In a bench-top plate store, a lifting handler sinks through an opening in the deck at its lowest position. Liquid spilt on the deck can run through the same opening, and mains electrics lie below. This part closes the opening from underneath and catches the liquid.

Datum: centre of the opening, on the deck's underside.
- Opening 80 x 92 mm with 9 mm corner radii
- M4 threads right through the 12 mm deck, open at the top, at (±49, ±55) mm
- The handler's shaft comes 19 mm below the datum, and its leads loop up to 8 mm lower; nothing may touch them
- Free room below the deck: 130 x 130 mm, 40 mm deep
- Water and 70 % ethanol, 15 to 35 °C
- It must not feed a fire in the electrics
- 100 a year

A tray formed from one sheet has no seam to leak onto the electrics. Polypropylene stands water and ethanol, and the V0 grade puts itself out. At 100 a year a single raised tool is enough: 3 mm sheet is drawn over it to a 2 mm wall, trimmed and drilled.

The walls start at 84 x 96 mm, 2 mm outside the deck's opening on every side, and flare into the flange, so drips off the opening's edge fall inside. The tray is 30 mm deep. The leads reach 19 + 8 = 27 mm down, which leaves 3 mm under them.

The walls lean 4° so that the part comes off the tool, and the floor's edge is rounded at 6 mm inside so that the sheet is not drawn thin there. A flat flange of 110 x 122 mm lies against the deck. Its four 5 mm holes give the M4 screws 0.5 mm of play all round, and they lie outside the mouth, clear of the liquid in the tray. But the deck's threads are open at the top, so liquid spilt on the deck can seep down past the screws and miss the tray. The screws must go in with a thread sealant that stands ethanol.

CAD program (FreeCAD, mm):

```python
"""Drip tray."""

import math

import FreeCAD as App
import Part
from FreeCAD import Vector

CLEAR = {2: 2.4, 2.5: 2.9, 3: 3.4, 4: 4.5, 5: 5.5, 6: 6.6}


def grid(dx, dy, about=(0, 0)):
    return [(about[0] + i * dx / 2, about[1] + j * dy / 2) for i in (-1, 1) for j in (-1, 1)]


TRAY, TRAY_T, TRAY_FLANGE, TRAY_HOLES, TRAY_DRAFT = (84, 96, 30), 2, (110, 122), (98, 110), 4


def holes(places, d):
    """Cutters that go right through the flange."""
    return [Part.makeCylinder(d / 2, TRAY_T + 2, Vector(x, y, -1)) for x, y in places]


def rounded_rectangle(length, width, radius, z):
    """A centred wire at height z."""
    x, y = length / 2 - radius, width / 2 - radius
    corners = [(x, y, 0), (-x, y, 90), (-x, -y, 180), (x, -y, 270)]
    arcs = [Part.makeCircle(radius, Vector(cx, cy, z), Vector(0, 0, 1), a, a + 90) for cx, cy, a in corners]
    edges = []
    for arc, following in zip(arcs, arcs[1:] + arcs[:1]):
        edges += [arc, Part.makeLine(arc.Vertexes[-1].Point, following.Vertexes[0].Point)]
    return Part.Wire(edges)


def tray_form(wall, flange):
    """The tray's inside, upside down on a plate; with a wall, its outside."""
    length, width, radius = TRAY[0] + 2 * wall, TRAY[1] + 2 * wall, 12 + wall
    top = wall + TRAY[2]
    inset = TRAY[2] * math.tan(math.radians(TRAY_DRAFT))
    form = Part.makeLoft([
        rounded_rectangle(length, width, radius, wall),
        rounded_rectangle(length - 2 * inset, width - 2 * inset, radius - inset, top),
    ], True, True)
    plate = Part.makeBox(*flange, wall + 5, Vector(-flange[0] / 2, -flange[1] / 2, -5))
    form = form.fuse(plate).removeSplitter()

    # where the walls meet the plate, without the plate's own rim
    foot = [e for e in form.Edges
            if abs(e.CenterOfMass.z - wall) < 0.01
            and abs(e.CenterOfMass.x) < flange[0] / 2 - 1
            and abs(e.CenterOfMass.y) < flange[1] / 2 - 1]
    form = form.makeFillet(5 - wall, foot)
    rim = [e for e in form.Edges if abs(e.CenterOfMass.z - top) < 0.01]
    return form.makeFillet(6 + wall, rim)


tray = tray_form(TRAY_T, TRAY_FLANGE)
tray = tray.cut(tray_form(0, TRAY_FLANGE))
tray = tray.cut(holes(grid(*TRAY_HOLES), CLEAR[4] + 0.5))

result = tray.removeSplitter()
Part.show(result)
```
